A mobile robot's laser scanner stands over an opening in a 6 mm steel plate, with its feet level with the plate's top. This part carries it from underneath.

Datum: the scanner's axis at the plate's underside, x toward its motor, y across, mm.
- Opening: x −36 to 68, y ±42.
- M4 threads in the plate at x −11 and 33, y ±49.
- Scanner feet at (−16, ±32) and (38, ±25). They rest on 6 mm standoffs with M3 studs 4 long, pointing down.
- The scanner's Ø3 lead comes down at x 57, y 0.
- The scanner weighs about 0.17 kg. It must stand level and return to the same place after removal.
- Below, nothing should stick out, as cables pass there.
- One per robot, 100 robots a year, dry rooms.

A flat plate under the opening does this job. It is 68 × 110 mm with 8 mm corners, laser cut from S235 and zinc plated.

In y it reaches ±55 mm, so it laps 13 mm under the steel on each side and pulls up flat against it. That keeps the scanner level. In x it covers only −23 to 45 mm, which leaves the lead at 57 mm a free way down.

The thickness is 4 mm. The standoffs' 4 mm studs get their full length of thread in the four M3 holes and do not come out below.

The four M4 screws are countersunk from below. Their cones centre the plate each time it is refitted, so the scanner comes back to its place, and the heads lie flush where the cables pass. With a scanner of 0.17 kg strength plays no part.

CAD program (OpenSCAD, mm):

```openscad
// Lidar plate. Hangs under the steel plate, centred by its countersunk screws. z = 0 is its lower face, 4 below the datum.

$fn = 96;
eps = 0.01;

CLEAR = 4.5;
SINK = 9.1;  // ISO 10642 countersinks
LIDAR_FEET = [[-16, 32], [-16, -32], [38, 25], [38, -25]];
LIDAR_PLATE = 4;

// The four points of a dx by dy pattern about x, y.
function corners(dx, dy, x = 0, y = 0) =
    [for (s = [[1, 1], [-1, 1], [-1, -1], [1, -1]]) [x + s[0] * dx / 2, y + s[1] * dy / 2]];

LIDAR_PLATE_HOLES = corners(44, 98, 11);

module bore(d, z0, z1, points = [[0, 0]]) {
    for (p = points)
        translate([p[0], p[1], z0 - eps])
            cylinder(d = d, h = z1 - z0 + 2 * eps);
}

// A dx by dy pad from z0 to z1 at each point, with rounded corners.
module block(dx, dy, z0, z1, points = [[0, 0]], radius = 0) {
    for (p = points)
        translate([p[0], p[1], z0])
            linear_extrude(z1 - z0)
                offset(r = radius)
                    square([dx - 2 * radius, dy - 2 * radius], center = true);
}

// Clearance holes up from z for ISO 10642 screws.
module countersink(z, depth, points) {
    sink_depth = (SINK - CLEAR) / 2;
    bore(CLEAR, z, z + depth, points);
    for (p = points)
        translate([p[0], p[1], z - eps])
            cylinder(r1 = SINK / 2 + eps, r2 = CLEAR / 2, h = sink_depth + eps);
}

difference() {
    block(68, 110, 0, LIDAR_PLATE, [[11, 0]], 8);
    bore(3, 0, LIDAR_PLATE, LIDAR_FEET);
    countersink(0, LIDAR_PLATE, LIDAR_PLATE_HOLES);
}
```
